Behind a drone's camera bay, one cross frame ties two upright side frames to the pod and carries the front of an electronics deck. Take x from the centreline and z from the ground. The side frames, 3 mm thick with inner faces at x ±66, arrive from ahead between z 145 and 244. The deck, 3 mm thick and 88 wide with its underside at z 180, arrives from behind; with its units it weighs 0.2 kg and sees 4 g. A shelf between the side frames, 3 mm thick and 132 wide with its underside at z 212, ends at the frame's front face. Inside, the pod is 177 wide here, with its belly at z 122 and a hatch over the crown. Two 3.5 mm power leads pass at x 80, z 194 to 202. Thin leads pass at x -42 and 18 near z 196, and others at z 237 within 25 of the centre. Make 120 a year.

Half the deck at 4 g is only about 4 N, so the frame's real work is to hold the side frames upright and square to the pod. Laser-cut 3 mm birch plywood does it. Its edge is bonded to the pod, and side frames and deck join it by tabs in slots.

Each side frame enters two upright slots, at z 168 and 232. The 64 mm between them stops it from twisting. The deck enters two slots 30 mm each side of the centre.

The top is cut at z 248 and opened 116 mm wide down to z 220, so the upper leads lie in from the hatch. That leaves about 8 mm of wood on the inner side of the upper side-frame slots. A 108 × 18 mm slot passes the thin leads, and a 46 × 9 mm upright slot at x 80 passes the power leads outside the side frame. Its twin at x -80 stays empty, but lets the frame go in either way round. These two leave 6.4 mm of wood on the outer side of the upper side-frame slots, and a strip along the pod that narrows to about 4 mm, where the bond backs it. A 100 × 36 mm window below the deck saves mass.

CAD program (FreeCAD, mm):

```python
"""Rear frame, drawn flat: x runs across the pod, y is the height above the ground, and the thickness runs forward from the rear face.

The pod that gives its outline is lofted with y aft and z up."""

import math
import FreeCAD as App
import Part
from FreeCAD import Vector

PLY = 3
SLOT_PLAY = 0.15
SKIRT = 6  # a pattern runs on this far below its parting
DRAFT = math.tan(math.radians(3))  # each shell leans away from its parting, so that it leaves its pattern
POD_WALL = 1.2
POD = [  # y, half width, belly, crown, widest line, fullness below and above it
    (-552, 9, 175, 193, 184, 2, 2), (-535, 21, 162, 212, 187, 2, 2), (-505, 37, 146, 236, 191, 2.1, 2.1),
    (-460, 54, 133, 260, 196, 2.3, 2.2), (-390, 72, 123, 282, 202, 2.6, 2.4), (-290, 84, 121, 295, 205, 2.8, 2.7),
    (-180, 90, 121, 300, 205, 2.8, 3.3), (-80, 90, 121, 301, 205, 2.8, 4.6), (10, 90, 121, 297, 205, 2.8, 4.8),
    (100, 90, 121, 284, 205, 2.8, 4), (220, 71, 139, 260, 203, 2.5, 2.9), (300, 49, 156, 244, 202, 2.2, 2.3),
    (358, 29, 173, 231, 202, 2, 2)]
REAR_FRAME_Y = 97
SIDE_X = 66
DECK_Z = 180
SHELF_Z = 212
TAB = 16
SIDE_TABS_Z = (168, 232)
DECK_TAB_X = 30
CHANNEL_X, CHANNEL_Z = 80, 212  # the leads' way between side frame and shell
UNIT_RUN = 196


def between(rows, at):
    """The row at a place between the given ones, on curves that never overshoot them."""
    k = min(max(sum(r[0] <= at for r in rows) - 1, 0), len(rows) - 2)
    step = rows[k + 1][0] - rows[k][0]
    t, values = (at - rows[k][0]) / step, []
    for i in range(1, len(rows[0])):
        rates = [(b[i] - a[i]) / (b[0] - a[0]) for a, b in zip(rows, rows[1:])]
        pairs = (rates[max(k - 1, 0)], rates[k]), (rates[k], rates[min(k + 1, len(rates) - 1)])
        p, q = (2 * a * b / (a + b) if a * b > 0 else 0 for a, b in pairs)
        if not 0 <= t <= 1:
            values.append(rows[k][i] + rates[k] * step * t)
            continue
        values.append((1 + 2 * t) * (1 - t) ** 2 * rows[k][i] + t * t * (3 - 2 * t) * rows[k + 1][i] + step * t * (1 - t) * ((1 - t) * p - t * q))
    return values


def inset_by(rows, at, wall):
    """How far each size of a row moves in for that wall: further where the outline slopes."""
    return [wall * math.hypot(1, (b - a) / 2) for a, b in zip(between(rows, at - 1), between(rows, at + 1))]


def quarter(depth, half, fullness, start, count=9):
    """Evenly spaced points (height, across) on a quarter section with draft, from the height start up to its crown."""
    fine = [(start, half - DRAFT * start)] if start < 0 else []
    for k in range(201):
        turn = k * math.pi / 400
        height = depth * math.sin(turn) ** (2 / fullness)
        fine.append((height, (half - DRAFT * height) * (math.cos(turn) ** (2 / fullness) if k < 200 else 0)))
    run = [0]
    for a, b in zip(fine, fine[1:]):
        run.append(run[-1] + math.dist(a, b))
    points = []
    for k in range(count):
        s = run[-1] * k / count
        i = sum(r <= s for r in run) - 1
        points.append(tuple(a + (b - a) * (s - run[i]) / (run[i + 1] - run[i]) for a, b in zip(fine[i], fine[i + 1])))
    return [*points, fine[-1]]


def arch(points):
    """A closed section: a smooth curve through the points, and its chord."""
    curve = Part.BSplineCurve()
    curve.interpolate(Points=points, Parameters=[float(i) for i in range(len(points))])
    return Part.Wire([curve.toShape(), Part.LineSegment(points[-1], points[0]).toShape()])


def pod_points(y, wall, start=-SKIRT):
    """(x, z) round the left side of the pod, from the belly to the crown."""
    half, belly, crown, mid, below, above = between(POD, y)
    in_half, in_belly, in_crown = inset_by(POD, y, wall)[:3]
    lower = quarter(half - in_half, mid - belly - in_belly, below, start)
    upper = quarter(half - in_half, crown - mid - in_crown, above, start)
    return [(x, mid - v) for x, v in lower] + [(x, mid + v) for x, v in upper[-2::-1]]


def plate(width, height, x, y):
    """A rectangle centred on (x, y), as thick as the plywood."""
    return Part.makeBox(width, height, PLY, Vector(x - width / 2, y - height / 2, 0))


def rounded_plate(width, height, radius, x, y):
    """The same with rounded corners."""
    box = plate(width, height, x, y)
    return box.makeFillet(radius, [e for e in box.Edges if e.BoundBox.ZLength > PLY / 2])


def round_slot(length, width, x, y):
    """A slot with round ends, along x and centred on (x, y)."""
    r = width / 2
    a = length / 2 - r
    wire = Part.Wire([
        Part.LineSegment(Vector(x - a, y - r, 0), Vector(x + a, y - r, 0)).toShape(),
        Part.Arc(Vector(x + a, y - r, 0), Vector(x + a + r, y, 0), Vector(x + a, y + r, 0)).toShape(),
        Part.LineSegment(Vector(x + a, y + r, 0), Vector(x - a, y + r, 0)).toShape(),
        Part.Arc(Vector(x - a, y + r, 0), Vector(x - a - r, y, 0), Vector(x - a, y - r, 0)).toShape()])
    return Part.Face(wire).extrude(Vector(0, 0, PLY))


def slot(length, x, y, upright=False):
    """The slot for a plywood tab."""
    size = (length + SLOT_PLAY, PLY + SLOT_PLAY)
    return plate(*(size[::-1] if upright else size), x, y)


def open_frame(y, top, half_gap, sill):
    """A frame under a hatch: cut off at top, and open down to its sill."""
    section = arch([Vector(x, z, 0) for x, z in pod_points(y, POD_WALL + 0.02)])
    side = Part.Face(section).extrude(Vector(0, 0, PLY)).common(Part.makeBox(200, top, PLY))
    outline = side.fuse(side.mirror(Vector(0, 0, 0), Vector(1, 0, 0))).removeSplitter()
    return outline.cut(rounded_plate(2 * half_gap, 100, 8, 0, sill + 50))


def deck_slots(z):
    return [slot(TAB, x, z + PLY / 2) for x in (-DECK_TAB_X, DECK_TAB_X)]


def side_slots():
    """For the side frames' tabs, and for the leads that run outside them."""
    slots = [slot(TAB, side * (SIDE_X + PLY / 2), z, upright=True) for side in (-1, 1) for z in SIDE_TABS_Z]
    for x in (-CHANNEL_X, CHANNEL_X):
        slots.append(round_slot(46, 9, x, CHANNEL_Z).rotated(Vector(x, CHANNEL_Z, 0), Vector(0, 0, 1), 90))
    return slots


frame = open_frame(REAR_FRAME_Y + PLY, 248, 58, SHELF_Z + 8)
frame = frame.cut([
    *deck_slots(DECK_Z),
    *side_slots(),
    round_slot(108, 18, 0, UNIT_RUN + 1),
    rounded_plate(100, 36, 16, 0, 155)])

result = frame.removeSplitter()
Part.show(result)
```
